Front closure of a rotary switch body that hangs behind a cabinet door, 20,000 a year. Datum: shaft axis and the housing's front rim, forward positive.

- Housing: rim about 89 x 74 mm; an inner deck lies 36.5 mm behind it. Four 3.5 mm screws come from the rear at x = ±15, y = ±24 and reach 14.2 mm past the deck. The long walls are cut away round each door screw, 9.7 mm across and 13.25 mm deep from the rim, to make room for bosses.
- Door: 1 to 3 mm sheet with a 22.5 mm centre hole. Four 4.2 mm thread-forming screws on a 68 mm square end 9.3 to 11.3 mm behind the datum.
- Front frame: its 6 mm wide key, at nine o'clock and 9 to 11 mm radius, ends 1.3 to 3.3 mm in front of the datum, depending on the sheet.
- Driver: a 15 mm journal turns here, and pushes forward with 240 N.
- Star wheel: sweeps 20 mm radius, to 12.7 mm behind the datum.
- Follower guides: outer faces at y = ±15.1, cut back to ±13.85 over the first 1.2 mm behind the datum to clear rounded rib roots; the followers push them sideways.
- Weight of the whole switch: 1.2 kg.

Thrust from the driver, the pull of the door screws and the body's own screws all meet in this part. It is moulded in flame-retardant PA6-GF30, and every feature lies along one straight pull.

- **Plate.** It is 3 mm thick, with a 15.3 mm bearing hole for the journal.
- **Posts.** Four 8 mm posts stand on the deck, so the rear screws clamp the whole body together. They are cored from both ends, since solid posts 36.5 mm long would sink and cool slowly.
- **Ribs.** Curved ribs run round the star wheel into the posts and carry the 240 N to them. Straight ribs stand about 0.2 mm outside the follower guides and back them up.
- **Door bosses.** They reach 13 mm back, so the screws still have 12.3 mm of hole at 3 mm sheet.
- **Collar.** At 22 mm across it centres the body in the door hole. It is 1.5 mm high: at 3 mm sheet the frame's key stops 0.3 mm short of the plate, but still enters the collar by 1.2 mm.

The part in build123d (millimetres):

```python
"""Cover."""

from build123d import *

DRAFT = 0.6
WALL = 2.5
RIB_R = 1
PILOT = 0.86  # hole for a thread-forming screw, in screw diameters
WIDTH = 90
HEIGHT = 75
HOUSING_DEPTH = 52
PITCH = 30
BETWEEN = (-PITCH / 2, PITCH / 2)
DECK_TOP = 15.5
TIES = [(x, y) for x in BETWEEN for y in (-24, 24)]  # housing screws
TIE_D = 3.5
POST_D, POST_HOLE = 8, 16
STAR_OUT = 20
JOURNAL_D = 15
FOLLOWER_W = 24
FOLLOWER_H = 12.4
FOLLOWER_Z = HOUSING_DEPTH - 0.15 - FOLLOWER_H / 2
LEDGE = FOLLOWER_Z - FOLLOWER_H / 2 - 0.1
BACKING, BACKING_END = FOLLOWER_W / 2 + 3.3, 39.5  # the cover's ribs behind the followers' guides
COVER_T = 3
FIXING = 68
DOOR_SCREW_D = 4.2
DOOR_BOSS_D = 9.4
DOOR_BOSS_H = 13
COLLAR_IN = 9
COLLAR_OUT = 11
COLLAR_H = 1.5
KEY_W = 6
CUT = Mode.SUBTRACT


def level(z):
    return Plane.XY.offset(z)


def pad(amount, both=False):
    """Extrudes the last sketch with draft."""
    return extrude(amount=amount, both=both, taper=DRAFT)


def pocket(amount):
    """Cuts with the last sketch; the pocket narrows toward its floor."""
    return extrude(amount=amount, taper=DRAFT, mode=CUT)


def edges_at(piece, z):
    return piece.edges().filter_by_position(Axis.Z, z - 0.01, z + 0.01)


def span(x0, x1, y0, y1, radius=0, mode=Mode.ADD):
    """A rectangle between its edges."""
    with Locations(((x0 + x1) / 2, (y0 + y1) / 2)):
        if radius:
            RectangleRounded(x1 - x0, y1 - y0, radius, mode=mode)
        else:
            Rectangle(x1 - x0, y1 - y0, mode=mode)


def along_x(x0, x1, width, radius=0, mode=Mode.ADD):
    span(x0, x1, -width / 2, width / 2, radius, mode)


with BuildPart() as cover:
    with BuildSketch():
        RectangleRounded(WIDTH - 1.6, HEIGHT - 1, 2)
        with GridLocations(FIXING, FIXING, 2, 2):
            Circle(DOOR_BOSS_D / 2)
    pad(COVER_T)
    # Ribs carry the contacts' thrust to the posts and back the followers' guides
    rib = HOUSING_DEPTH - LEDGE - 0.3
    with BuildSketch():
        Circle(STAR_OUT + 5)
        Rectangle(2 * BACKING_END, 2 * (BACKING + WALL))
    pad(-rib)
    with BuildSketch():
        Circle(STAR_OUT + 1.5)
        Rectangle(WIDTH, 2 * BACKING)
    extrude(amount=-rib, taper=-DRAFT, mode=CUT)
    # Bosses for the door screws
    with BuildSketch():
        with GridLocations(FIXING, FIXING, 2, 2):
            Circle(DOOR_BOSS_D / 2)
    pad(-DOOR_BOSS_H)
    with BuildSketch(level(COVER_T)):
        with GridLocations(FIXING, FIXING, 2, 2):
            Circle(PILOT * DOOR_SCREW_D / 2)
    pocket(-COVER_T - DOOR_BOSS_H)
    # Posts that stand on the deck and take the housing screws
    post = HOUSING_DEPTH - DECK_TOP
    with BuildSketch():
        with Locations(*TIES):
            Circle(POST_D / 2)
    pad(-post)
    roots = cover.faces().filter_by(Plane.XY).sort_by(Axis.Z)[-2].inner_wires().vertices()
    fillet(cover.edges().filter_by(lambda edge: any(end in roots for end in edge.vertices())), RIB_R)
    chamfer(edges_at(cover, -post), 0.3)  # clears the round corner of the deck
    # A collar centres the body in the door
    with BuildSketch(level(COVER_T)):
        Circle(COLLAR_OUT)
        Circle(COLLAR_IN, mode=CUT)
    pad(COLLAR_H)
    with BuildSketch(level(-post)):
        with Locations(*TIES):
            Circle(PILOT * TIE_D / 2)
    pocket(POST_HOLE)
    with BuildSketch(level(COVER_T)):
        with Locations(*TIES):
            Circle(POST_D / 2 - 1.8)
    pocket(POST_HOLE + 2 - post - COVER_T)
    with BuildSketch(level(COVER_T + COLLAR_H)):
        Circle(JOURNAL_D / 2 + 0.15)
        along_x(-COLLAR_OUT - 0.3, 0, KEY_W + 0.6)  # takes the frame's key
    pocket(-COVER_T - COLLAR_H)

result = cover.part
```
